Under the middle of a mixer's tray, a self-aligning ball bearing of 12 x 32 x 10 mm takes the drive from a crank pin. This part holds the bearing to the tray and keeps its grease in. The tray's floor is flat, closed and 3 mm thick, with four holes for M4 screws from above on a 40 mm circle. Measured down from its underside, the 12 mm pin comes up to 1.5 mm, and a splash disc turning with the pin has its top at 13.5 mm. The pin slides up and down in the bearing. The load is up to 360 N sideways, and its direction travels round the outer ring at up to 3,000 rpm.

A load that travels round the outer ring makes a loose ring creep, so the seat is 0.03 mm under the bearing's 32 mm for a press fit (P7). The part is a cup, open at the top: the bearing goes in from above and the tray's floor becomes the lid.

It is turned from 6061-T6 bar, with the face on the tray, the seat and the grease well in one chucking, so they are square and concentric. The outside is 47 mm, which leaves 1.5 mm outside the four M4 threads and 2 mm between them and the seat.

The height is 12.5 mm, 1 mm clear of the splash disc. The seat is 10.5 mm deep, so the floor doesn't press on the bearing. Below it a 28 mm well leaves a 2 mm shoulder under the ring and room for grease, and a 13 mm hole passes the pin with 0.5 mm all round.

The part in CadQuery (millimetres):

```python
"""Bearing holder. The bearing goes in from above, and the tray's floor shuts it in.

z = 0 is the holder's lower face; the tray's underside is at z = 12.5.
"""

import cadquery as cq

EDGE = 0.5  # chamfer on turned pieces
CRANK_BEARING = (12, 32, 10)
HOLDER_FIT = 0.03
HOLDER_D, HOLDER_H = 47, 12.5
HOLDER_SEAT, HOLDER_FLOOR, HOLDER_WELL_D, HOLDER_HOLE_D, HOLDER_PCD = 2, 1.2, 28, 13, 40  # a cup that keeps the grease

holder = (
    cq.Workplane("XY")
    .circle(HOLDER_D / 2)
    .extrude(HOLDER_H)
    .faces(">Z")
    .workplane()
    .hole(CRANK_BEARING[1] - HOLDER_FIT, HOLDER_H - HOLDER_SEAT)  # seat of bearing 1201
    .faces("<Z or >Z")
    .edges()
    .chamfer(EDGE)
    .faces(">Z")
    .workplane()
    .hole(HOLDER_WELL_D, HOLDER_H - HOLDER_FLOOR)
    .faces(">Z")
    .workplane()
    .hole(HOLDER_HOLE_D)
    .faces(">Z")
    .workplane()
    .polarArray(HOLDER_PCD / 2, 45, 360, 4)
    .hole(4)
)

result = holder
```
